- Housing of a guitar pedal: carries all controls and sockets, and screens the circuit.
- Datum: centre of the open underside; x right, y to the far end, z up. Inside height 33 mm.
- Bottom plate: 122 x 66 mm, corners R4.5, lip up to z 1.2; M3.5 screws at (±28.5, ±56.5) reach z 7.8.
- Top: M7 control bushings, 6.5 long, at (±17, 13) and (±17, 43), with 2.2 mm of washer and nut; 3 mm lamp at (0, -5).
- M12 footswitch bushing at (0, -31), nuts on both sides, pushed down with 500 N.
- Each side: audio socket at y -2.5, z 10.5, with an 11 mm nose 1.8 long and a 15.8 mm square case. An outside nut tightens it; it needs bare metal inside.
- Far end: 12 mm power inlet at x 0, z 14.
- Shaping tools: two halves, straight pull.
- Stage use; 5,000 a year.

The volume and the many built-in seats suit a die casting in aluminium A380, powder coated outside and bare inside for the sockets' ground.

Walls are 2.5 mm. That exceeds the 1.8 mm socket noses, so the nuts clamp the wall. Under the footswitch the face is 4 mm thick over a 32 mm circle. A strip that wide, spanning 58.7 mm, sees 500 x 58.7 / 4 = 7,340 N·mm. Beside the hole that is 146 MPa, below A380's yield of about 160.

All walls have 2 degrees of draft. The face holes are cored and widen inward, which leads the bushings in. The three wall holes are drilled square to the sloping walls, so nuts sit flat and the die needs no side cores.

Two ribs beside each socket, about 2.4 mm proud, stop its case from turning. Four corner bosses are tapped 9.5 mm deep, 1.7 mm past the screw tips.

The model, in CadQuery:

```python
"""Body."""

from math import cos, radians, sin, tan
import cadquery as cq

LENGTH, WIDTH, DEPTH, CORNER_R = 122, 66, 35.5, 4.5
DRAFT, EDGE_R, SEAM_R = 2, 1.2, 0.5
WALL, ROOT_R, PIN_DRAFT = 2.5, 1, 6
BOSS_R, BLEND_R = 3.5, 2.5
SEAT_D, SEAT_H = 32, 1.5  # the face is thicker where the foot bears
KEY_OUT, KEY_W, KEY_Z, KEY_R = 2.5, 1.6, 2, 0.5  # a rib on each side of an audio socket keeps it from turning
CEILING = DEPTH - WALL
SCREW_D = 3.5
TAP_DRILL = 2.9
TAP_DEPTH = 9.5
DRILL_DEPTH = 11.5
SCREWS = [(i * (WIDTH / 2 - CORNER_R), j * (LENGTH / 2 - CORNER_R)) for i, j in ((-1, 1), (1, 1), (1, -1), (-1, -1))]
UPPER_ROW, LOWER_ROW = 43, 13
KNOB_X = 17
POTS = {"bass": (-KNOB_X, LOWER_ROW), "treble": (KNOB_X, LOWER_ROW), "level": (-KNOB_X, UPPER_ROW), "drive": (KNOB_X, UPPER_ROW)}
SWITCH_Y, JACK_Y, JACK_Z, INLET_Z = -31, -2.5, 10.5, 14
LED_Y = -5
POT_HOLE, SWITCH_HOLE, JACK_HOLE, INLET_HOLE, LED_HOLE = 7.5, 12.3, 11.4, 12.3, 3.4
SEAT_Z = CEILING - SEAT_H
JACK_W = 15.8
KEY_GAP = JACK_W + 2  # between the ribs' tips; their draft narrows it beside the socket


def on_wall(x, y, z, out):
    """A place on the outside of a drafted wall; its z points square out of the wall."""
    out, lean = cq.Vector(*out), radians(DRAFT)
    normal = out * cos(lean) + cq.Vector(0, 0, sin(lean))
    return cq.Plane(origin=cq.Vector(x, y, z) - out * (z * tan(lean)), normal=normal)


JACKS = {"in": on_wall(WIDTH / 2, JACK_Y, JACK_Z, (1, 0, 0)),
         "out": on_wall(-WIDTH / 2, JACK_Y, JACK_Z, (-1, 0, 0))}  # opposite the input
INLET = on_wall(0, LENGTH / 2, INLET_Z, (0, 1, 0))
FACE_HOLES = [*[(place, POT_HOLE) for place in POTS.values()], ((0, SWITCH_Y), SWITCH_HOLE), ((0, LED_Y), LED_HOLE)]
WALL_HOLES = [(JACKS["in"], JACK_HOLE), (JACKS["out"], JACK_HOLE), (INLET, INLET_HOLE)]


def rounded_rect(width, height, r):
    return cq.Sketch().rect(width, height).vertices().fillet(r)


def opening():
    """The body's opening, round its four bosses."""
    return (
        cq.Sketch()
        .rect(WIDTH - 2 * WALL, LENGTH - 2 * WALL)
        .push(SCREWS)
        .circle(BOSS_R, mode="s")
        .reset()
        .clean()
        .vertices()
        .fillet(BLEND_R)
    )


def drilled(d, depth):
    """A blind hole up from z = 0, with the point of a 118 degree drill."""
    return (
        cq.Workplane("XZ")
        .polyline([(0, 0), (d / 2, 0), (d / 2, depth), (0, depth + d / 2 * tan(radians(31)))])
        .close()
        .revolve(360, (0, 0, 0), (0, 1, 0))
    )


def is_rib_root(edge):
    """Whether an edge is where a socket's rib meets the wall or the ceiling."""
    c = edge.Center()
    beside_socket = abs(abs(c.y - JACK_Y) - (KEY_GAP + KEY_W) / 2) < 2 * KEY_W
    on_the_wall = abs(c.x) > WIDTH / 2 - WALL - 0.8
    return beside_socket and (on_the_wall or c.z > CEILING - ROOT_R)


def body_hollow():
    hollow = (
        cq.Workplane("XY")
        .placeSketch(opening())
        .extrude(CEILING, taper=DRAFT)
        .edges(">Z")
        .fillet(ROOT_R)
    )
    ribs = (  # the sockets' ribs
        cq.Workplane("XY", origin=(0, JACK_Y, KEY_Z))
        .rarray(WIDTH - 2 * WALL, KEY_GAP + KEY_W, 2, 2)
        .placeSketch(rounded_rect(2 * KEY_OUT, KEY_W, KEY_R))
        .extrude(DEPTH, taper=-DRAFT)
    )
    hollow = hollow.cut(ribs).edges().filter(is_rib_root).fillet(KEY_R)
    seat = cq.Solid.makeCone(SEAT_D / 2, SEAT_D / 2 + 3 * SEAT_H, SEAT_H, cq.Vector(0, SWITCH_Y, SEAT_Z))
    return hollow.cut(cq.Workplane(obj=seat))


def body_shell():
    return (
        cq.Workplane("XY")
        .placeSketch(rounded_rect(WIDTH, LENGTH, CORNER_R))
        .extrude(DEPTH, taper=DRAFT)
        .edges(">Z")
        .fillet(EDGE_R)
        .edges("<Z")
        .fillet(SEAM_R)
        .cut(body_hollow())
    )


def make_body_casting():
    """The face's holes widen inward, which leads the bushings and the lens in."""
    casting = body_shell()
    depth = DEPTH - SEAT_Z
    for (x, y), d in FACE_HOLES:
        pin = cq.Solid.makeCone(d / 2 + depth * tan(radians(PIN_DRAFT)), d / 2, depth, cq.Vector(x, y, SEAT_Z))
        casting = casting.cut(cq.Workplane(obj=pin))
    return casting


body = make_body_casting()
for place, d in WALL_HOLES:
    body = body.cut(cq.Workplane(place).circle(d / 2).extrude(-2 * WALL))
screw_hole = drilled(TAP_DRILL, DRILL_DEPTH).union(cq.Workplane("XY").circle(SCREW_D / 2).extrude(TAP_DEPTH))
for x, y in SCREWS:
    body = body.cut(screw_hole.translate((x, y, 0)))

result = body
```
